A 6 kg battery slides by hand into a sloping pocket, and this guide leads its left side, seen from behind the carrier, onto a plug.

Lengths run up the slope from the pocket's end wall; heights are from the middle of the battery's runner. The runner is 6 mm thick and stands 5.5 mm out of the battery's side, which passes 21.6 mm from the pocket's steel cheek. The cheek has 4.5 mm holes at 116, 211 and 226 mm, at height zero.

There is room up to 239 mm, and from 20 mm above to 64 mm below. The plug forgives 1.5 mm each way, but hands arrive up to 10 mm off. A battery put in upside down would carry its runner 43 mm below the line, and must be blocked. Rain and grit get in. 300 a year.

Acetal slides on plastic without grease and hardly swells in water. At 300 a year a mould doesn't pay, so the guide is milled from bar in two set-ups.

The block is 230 mm long and 20.6 mm thick, which leaves 1 mm to the battery's side. A groove 7 mm wide gives the runner 0.5 mm each way, well inside what the plug forgives. It is 5.5 mm deep, so the runner's edge has 1 mm to spare.

Over the last 30 mm the groove opens to a 28 mm funnel, which catches a runner up to 11 mm off.

The block reaches 18 mm above the groove's line but 48 mm below it. That lower part stands in the way of an upturned battery's runner.

Three blind M4 threads, 10 mm deep, take screws through the cheek. Their drill points stop 2 mm short of the groove.

CAD program (CadQuery, mm):

```python
"""Near guide. y runs up the slope, and its zero is 56 mm from the pocket's end wall; x is the height, and z runs from the cheek toward the battery."""

import math
import cadquery as cq


def tan(degrees):
    return math.tan(math.radians(degrees))


THIN = 1.9
PITCH = {3: 0.5, 4: 0.7, 5: 0.8, 6: 1, 8: 1.25, 10: 1.5, 16: 1.5, 22: 1.5, 35: 1.5}
CORE = {3: 2.5, 4: 3.3, 5: 4.2, 6: 5, 8: 6.8, 10: 8.5, 16: 14.5}
POCKET_X = 141.5
CHEEK_X = POCKET_X - THIN
GUIDE_X = 119
GUIDE_FROM = -50
GUIDE_TO = 180
GUIDE_ABOVE, GUIDE_BELOW = 18, 48  # from the groove: no runner of an upturned pack passes under it
GROOVE_W, GROOVE_DEPTH, GUIDE_SCREWS, GUIDE_THREAD = 7, 5.5, (60, 155, 170), 10  # groove and threads
FUNNEL_W, FUNNEL_L, GUIDE_CHAMFER = 28, 30, 3


def drill_depth(size, thread):
    return thread + 3 * PITCH[size]


def tapped_hole(size, depth):
    """A tapped hole up from z = 0, with the drill's point."""
    core, drilled = CORE[size] / 2, drill_depth(size, depth)
    return (
        cq.Workplane("XZ")
        .polyline([
            (0, 0),
            (size / 2, 0),
            (size / 2, depth),
            (core, depth),
            (core, drilled),
            (0, drilled + core / tan(59)),
        ])
        .close()
        .revolve(360, (0, 0), (0, 1))
    )


def groove_outline():
    """The guide's groove, with a funnel at its mouth."""
    right = [(GROOVE_W / 2, GUIDE_FROM), (GROOVE_W / 2, GUIDE_TO - FUNNEL_L), (FUNNEL_W / 2, GUIDE_TO)]
    return right + [(-x, y) for x, y in right[::-1]]


side = 1

height, length = CHEEK_X - GUIDE_X, GUIDE_TO - GUIDE_FROM
guide = (
    cq.Workplane("XY")
    .box(GUIDE_ABOVE + GUIDE_BELOW, length, height, centered=(True, True, False))
    .translate((side * (GUIDE_ABOVE - GUIDE_BELOW) / 2, (GUIDE_FROM + GUIDE_TO) / 2, 0))
    .faces(">Z")
    .edges(">Y")
    .chamfer(GUIDE_CHAMFER)
)

groove = cq.Workplane("XY").workplane(offset=height).polyline(groove_outline()).close().extrude(-GROOVE_DEPTH)
guide = guide.cut(groove)

screw_hole = tapped_hole(4, GUIDE_THREAD)
for u in GUIDE_SCREWS:
    guide = guide.cut(screw_hole.translate((0, u, 0)))

result = guide
```
